A gas tube of 8 mm and a control lead of 7 mm climb from the floor to a robot's rotating turret and need one guide point there. The guide is a rubber ring for a 44 mm hole in a 6 mm plate, its axis level and crosswise to the turret; it sits 188 mm behind and 213 mm above the front one of two M6 threads in the turret's floor, which lie 30 mm apart in a line to the rear, and the hole's plane is 30 mm to the left of that line. Allow for a sideways tug of 100 N at the ring, for welding spatter, and for 300 pieces a year.

The ring needs an upright plate and the screws a level one, so this is one sheet with one bend. It is laser cut and powder coated.

The foot carries both screws in a row. The upright rises from it 62 mm wide, then turns to the rear as an arm, because the eye lies far behind the screws.

A tug of 100 N at 213 mm gives 21 N m at the bend. Across 62 mm of 6 mm sheet the section modulus is 372 mm³, so the stress is about 57 MPa. The offset eye adds some twist. S355 leaves a wide reserve for someone pulling hard on the hose. The inner bend radius is 10 mm, well over the sheet's thickness, so the bend doesn't crack. It starts 17 mm from the screws' line, clear of their heads.

The part in CadQuery (millimetres):

```python
"""Hose bracket."""

import math
import cadquery as cq


class Bend:
    """A flange that is bent up by 90 degrees along the flat's line y = at."""

    def __init__(self, at, radius, thickness, k):
        self.at = at
        self.radius = radius
        self.thickness = thickness
        self.k = k

    @property
    def allowance(self):
        return math.pi / 2 * (self.radius + self.k * self.thickness)

    @property
    def outside(self):
        """y of the flange's outer face."""
        return self.at - self.allowance / 2 + self.radius + self.thickness


M6_CLEAR = 6.6
J1_MOTOR_Z = 207
HOSE_HOLES = [(154, 12), (154, 42)]
HOSE_T = 6
EYE_D = 44
HOSE_BEND, HOSE_EYE = Bend(27, 10, HOSE_T, 0.43), (200, 420)


def hose_bracket():
    """x runs to the turret's rear, from 12 ahead of the front screw; the screws lie on y = 0.

    The heights in `upright` and HOSE_EYE count from J1_MOTOR_Z below the turret's floor; the folded foot rests on that floor at z = 0.
    """
    upright = [(58, 370, 14), (176, 386, 8), (254, 366, 3), (238, 396, 10), (250, 418, 8), (214, 456, 10), (164, 462, 10), (148, 428, 10), (-4, 428, 10)]
    near, outside = HOSE_BEND.at - HOSE_BEND.allowance / 2, HOSE_BEND.outside
    inner, outer = HOSE_BEND.radius, HOSE_BEND.radius + HOSE_T
    s = math.sqrt(0.5)

    # foot and bend, drawn from the side
    foot = (
        cq.Workplane("YZ", origin=(-4, 0, 0))
        .moveTo(-12, 0)
        .lineTo(near, 0)
        .threePointArc((near + outer * s, outer - outer * s), (outside, outer))
        .lineTo(outside - HOSE_T, outer)
        .threePointArc((near + inner * s, outer - inner * s), (near, HOSE_T))
        .lineTo(-12, HOSE_T)
        .close()
        .extrude(62)
        .edges("|Z and <Y")
        .fillet(4)
    )
    screws = (
        cq.Workplane("XY")
        .pushPoints([(y, 0) for _, y in HOSE_HOLES])
        .circle(M6_CLEAR / 2)
        .extrude(HOSE_T)
    )

    # upright flange with the hose's eye
    corners = [(x, z - J1_MOTOR_Z) for x, z, _ in upright]
    flange = (
        cq.Workplane("XZ", origin=(0, outside, 0))
        .polyline([(-4, outer), (58, outer)] + corners)
        .close()
        .moveTo(HOSE_EYE[0], HOSE_EYE[1] - J1_MOTOR_Z)
        .circle(EYE_D / 2)
        .extrude(HOSE_T)
    )
    for x, z, r in upright:
        corner = (x, outside - HOSE_T / 2, z - J1_MOTOR_Z)
        flange = flange.edges(cq.selectors.NearestToPointSelector(corner)).fillet(r)

    return foot.cut(screws).union(flange)


result = hose_bracket()
```
